A robot parks against a dock whose sprung contacts press with 20 N and pass 2 A at 48 V. Design the contact face on the robot, two to a machine and 6,000 a year. The dock needs a flat landing at least 70 mm wide and 10 mm high, and it wipes across that landing at every docking.

The strip lies level on a flat plastic face, 118 mm wide between its rounded edges, and is held by two M4 button head screws 43 mm either side of the centre. Their heads are 7.6 mm across. The other strip's centre line is 35 mm away. It works indoors, in reach of hands and damp cleaning cloths.

The contact must stay clean and flat for years of docking. Brass conducts well and cuts cleanly, and nickel plating keeps it from tarnishing under damp cloths and gives the wiping contacts a harder face.

The strip is 100 × 12 mm. Between the screw heads 86 − 7.6 = 78 mm stay flat, more than the landing asks. The 12 mm height leaves 3.75 mm of metal beside each 4.5 mm hole, and 23 mm of insulation to the other strip. At 1.5 mm thick its section is 18 mm², far more than 2 A needs. The thickness serves stiffness instead, since only the two ends are screwed down.

Both ends are full half-rounds, so no sharp corner faces a hand. It is laser-cut from sheet, deburred and then plated, so that the edges are covered too.

The part in CadQuery (millimetres):

```python
"""Charging strip."""

import cadquery as cq


def pair(x, y):
    return [(x, y), (-x, y)]


CLEAR = {3: 3.4, 4: 4.5, 5: 5.5, 6: 6.6, 8: 9}  # ISO 273, medium
CONTACT = (100, 12, 1.52)
CONTACT_SCREW = 43


strip = (
    cq.Workplane("XY")
    .slot2D(*CONTACT[:2])
    .pushPoints(pair(CONTACT_SCREW, 0))
    .circle(CLEAR[4] / 2)
    .extrude(CONTACT[2])
)

result = strip
```
